A small robot vacuum cleaner has a lid that swings through 100° on two pivots under its deck. Design the piece that keeps a pivot in its seat. Left and right are mirrored; we need 400,000 a year.

Datum: axis and lower face of a 5 mm boss under the deck, piloted for a 2.3 mm thread-forming screw (head 4.4 x 1.9 mm).
- The 4 mm pivot lies crosswise, its axis 5.6 mm behind and 4.6 mm above the datum. It reaches from the lid's arm, 4.5 mm to one side, to the boss's centre plane.
- The deck's saddle holds it from above and in front, and ends 2.7 mm above the datum.
- A 0.9 mm rib runs forward from the boss to a heel 4.8 mm wide, 6.9 mm ahead and level with the boss's face.
- The deck is 6.9 mm above the datum.

Leaning on a corner of the open lid presses the pivot down with 90 N.

The saddle leaves the pivot open below and behind, so the keeper closes those two sides: a seat 2.5 mm above the boss's face and a 1.6 mm rear wall that rises past the pivot's axis. Both leave it 0.1 mm of play.

The 90 N act behind the screw and would tip the piece. A slot open at the front therefore straddles boss and rib, and its floor bears on the heel. The screw then pulls with 90 x (5.6 + 6.9) / 6.9 = 163 N, and the slot's sides stop the keeper from turning.

It is symmetrical and 8.4 mm wide, so one mould serves both sides and the piece clears the lid's arm. ABS, injection moulded, suits the number. Pockets from below keep the seat and floor at 1.6 mm, and one of them sinks the screw's head.

The part in build123d (millimetres):

```python
"""Keeper. A channel that closes a pivot's saddle from below and behind, and straddles the shell's boss and heel; the origin is on the screw's axis, 49.5 mm below the boss's face, and +y is forward"""

import functools
import math
from build123d import *

WALL = 1.6
DRAFT, RIB_DRAFT, SHUT_DRAFT = 1.0, 0.6, 3.0
RUN = 0.2
SLIP = 0.1
CLEAR = 2.7
BOSS_D = 5.0
HINGE_Y = 34
HINGE_Z = 54.1
PIVOT_D = 4
PIVOT_SEAT = (PIVOT_D + RUN) / 2
KEEPER_Y = 39.6
KEEPER_Z = 49.5
KEEPER_W = 8.4
KEEPER_UNDER = 46
HEEL_Y = 46.5
UP = (Align.CENTER, Align.CENTER, Align.MIN)
CUT = Mode.SUBTRACT


def lean(height, degrees=DRAFT):
    return abs(height) * math.tan(math.radians(degrees))


def pad(outline, start, end, draft=0.0, mode=Mode.ADD):
    """Extrudes an outline from one height to another; it narrows by the draft on the way."""
    with BuildPart() as prism:
        extrude(outline, amount=abs(end - start), dir=(0, 0, 1), taper=draft)
    upright = (prism.part.center().Z > 0) == (end > start)
    add(Pos(0, 0, start) * (prism.part if upright else prism.part.mirror(Plane.XY)), mode=mode)


def posts(spots, d, root, tip, draft=RIB_DRAFT, mode=Mode.ADD):
    """Round posts or cored holes, d across at the tip and wider at the root."""
    wide, height = d / 2 + lean(tip - root, draft), abs(tip - root)
    with Locations(*[(x, y, min(root, tip)) for x, y in spots]):
        if not draft:
            Cylinder(d / 2, height, align=UP, mode=mode)
        else:
            Cone(*((wide, d / 2) if tip > root else (d / 2, wide)), height, align=UP, mode=mode)


def holes(spots, d, mouth, end, lead=0.0):
    """Straight pin holes, with a lead-in at the mouth."""
    posts(spots, d, mouth, end, 0, CUT)
    if lead:
        posts(spots, d, mouth, mouth + math.copysign(lead, end - mouth), 45, CUT)


def panel(x0, x1, y0, y1, corner=0.0):
    """A rectangle between its edges."""
    with BuildSketch() as plan:
        with Locations(((x0 + x1) / 2, (y0 + y1) / 2)):
            if corner:
                RectangleRounded(abs(x1 - x0), abs(y1 - y0), corner)
            else:
                Rectangle(abs(x1 - x0), abs(y1 - y0))
    return plan.sketch


CENTRE = [(0, 0)]


@functools.cache
def keeper_slot():
    """Open at the front, where steel shuts on steel."""
    half = BOSS_D / 2 + RUN + SLIP
    with BuildPart() as slot:
        pad(panel(-half, half, -half, HEEL_Y - KEEPER_Y + 2.5), HINGE_Z - PIVOT_SEAT, KEEPER_Z, SHUT_DRAFT)
    return slot.part


half, slot, top = KEEPER_W / 2, BOSS_D / 2 + RUN, HINGE_Z - PIVOT_SEAT
rear, front = HINGE_Y - PIVOT_SEAT - KEEPER_Y, HEEL_Y - KEEPER_Y + 1.5
with BuildPart() as keeper:
    pad(panel(-half, half, rear - WALL, front), top, KEEPER_UNDER, DRAFT)
    pad(panel(-half, half, rear - WALL, rear), top, HINGE_Z + 1.2, DRAFT)
    add(keeper_slot(), mode=CUT)
    pad(panel(-slot, slot, -slot, front + 1), KEEPER_UNDER, KEEPER_Z - WALL, DRAFT, CUT)
    pad(panel(-slot, slot, rear, -slot - WALL), KEEPER_UNDER, top - WALL, DRAFT, CUT)
    holes(CENTRE, CLEAR, KEEPER_Z, KEEPER_Z - WALL)

result = keeper.part
```
